Inside a robot's forearm a hollow shaft carries torque from a belt pulley to the reducer that rolls the wrist. Design the plain middle length of it.

- Two steel end pieces carry all bearings and keys. Each takes this part in a socket 10 deep, bored to suit; the sockets' floors are 657 apart. The end pieces have a bore of 52.
- Another shaft, 40 in diameter, turns inside at its own speed. At assembly its 45 mm end must pass through.
- Near one end a fixed-position shaft of 45 diameter crosses, its axis 55 from this one's. The two must not touch.
- Torque: 36 N m at peak, both ways. Speed: 2,000 rpm.
- The joints to the end pieces are permanent.
- 50 a year.

The space round the shaft sets its size. The crossing shaft leaves 55 − 22.5 = 32.5 from the axis, so a 60 tube clears it by 2.5. A 3 mm wall gives a bore of 54, wider than the end pieces' 52, so the 45 end of the inner shaft passes and its 40 body runs with 7 all round.

Strength is no issue. The section's torsion modulus is about 14,600 mm³, so 36 N m gives 2.5 MPa. A thinner wall would carry that too, but 3 mm is easier to weld to the end pieces without burning through.

S355 precision tube is straight and round enough to run at 2,000 rpm as drawn. Since the end pieces carry every fit, this part needs no machining beyond two saw cuts, 657 apart. It gets only oil against rust, once it is welded.

CAD program (CadQuery, mm):

```python
"""A4 tube."""

import cadquery as cq

BULKHEAD = -100
SHAFT_BEARING = (60, 85, 13)
A4_ENTRY = 48
d, bore = 60, 54
STUB_COLLAR = 16
STUB_SOCKET = 10
A4_SHOULDER = BULKHEAD + SHAFT_BEARING[2]  # each tube's bearing lies between its shoulder and a circlip
A4_NOSE = 634 - A4_ENTRY - 4
A4_PIPE_X = (A4_SHOULDER + STUB_COLLAR - STUB_SOCKET, A4_NOSE - STUB_COLLAR + STUB_SOCKET)
ends = A4_PIPE_X

result = (
    cq.Workplane("XY")
    .workplane(offset=ends[0])
    .circle(d / 2)
    .circle(bore / 2)
    .extrude(ends[1] - ends[0])
)
```
